Heights are from the drive frame's underside, z = 0, upward.

- Turns the lead screw of one digit in a prosthetic hand, and holds the screw's lower ball bearing in place.
- Screw journal: 3 mm, stainless steel, from a shoulder at z = 4.3 down to z = -3.5.
- Bearing 3 × 7 × 3: underside at z = 1.3, inner ring 4.3 mm outside. It sits inside a 7 mm seat in the frame.
- Driving gear: brass, module 0.4, 20°, 28 teeth, at z = -3.5 to -0.5, its axis 10 mm away.
- Up to 40 N mm when the digit closes and 32 when it opens; about 1,570 rpm running free. When the digit opens, 26 N go through this gear into the inner ring.
- 600 a year, five to a hand.

With 28 teeth on the other gear, 10 mm between axes and module 0.4, 22 teeth are left for this one. Its tips measure 9.6 mm, wider than the bearing's seat, so the toothed part stays under the frame. A hub reaches up 1.8 mm to the bearing.

The hub is 4.3 mm across, as wide as the inner ring. It presses on that ring alone and doesn't rub on the shield or the outer ring.

The bore is reamed to 2.97 mm and pressed on the 3 mm journal. That fixes the gear, clamps the inner ring against the screw's shoulder, and needs no set screw, for which the 0.67 mm hub wall has no room.

Stainless 303 turns and hobs freely, and it is ductile: the press fit stretches that thin hub past its yield point without splitting it. Blank and bore are finished in one chucking, then the teeth are hobbed, each 0.04 mm thin for backlash.

The part in CadQuery (millimetres):

```python
"""Screw gear, hub upward. It is drawn from its own lower face, z = 0 here, which lies at z = -3.5 from the frame's underside; GEAR_Z and BEARING_Z count from the frame."""

import math
import cadquery as cq


def polar(r, angle):
    return r * math.cos(math.radians(angle)), r * math.sin(math.radians(angle))


MODULE = 0.4
SCREW_TEETH = 22
GEAR_W = 3
GEAR_Z = -3.5
BACKLASH = 0.04
GEAR_HUB = 4.3
GEAR_BORE = 2.97
BEARING_Z = 1.3


def teeth(count):
    """Involute spur teeth, 20 degrees, with a tooth on +x."""
    pitch = MODULE * count / 2
    base, root, tip = pitch * math.cos(math.radians(20)), pitch - 1.25 * MODULE, pitch + MODULE
    involute = lambda r: math.degrees(math.sqrt(max(r * r / base**2 - 1, 0)) - math.acos(min(base / r, 1)))
    half = lambda r: math.degrees((math.pi * MODULE / 2 - BACKLASH) / (2 * pitch)) + involute(pitch) - involute(r)
    step = 360 / count
    wheel = cq.Workplane("XY").moveTo(*polar(root, -half(root)))
    for k in range(count):
        mid = 360 * k / count
        wheel = (
            wheel.threePointArc(polar(pitch, mid - half(pitch)), polar(tip, mid - half(tip)))
            .threePointArc(polar(tip, mid), polar(tip, mid + half(tip)))
            .threePointArc(polar(pitch, mid + half(pitch)), polar(root, mid + half(root)))
            .threePointArc(polar(root, mid + step / 2), polar(root, mid + step - half(root)))
        )
    return wheel.close()


# the hub bears on the inner ring
hub = cq.Workplane("XY").circle(GEAR_HUB / 2).extrude(BEARING_Z - GEAR_Z)

result = teeth(SCREW_TEETH).extrude(GEAR_W).union(hub).faces(">Z").workplane().hole(GEAR_BORE)
```
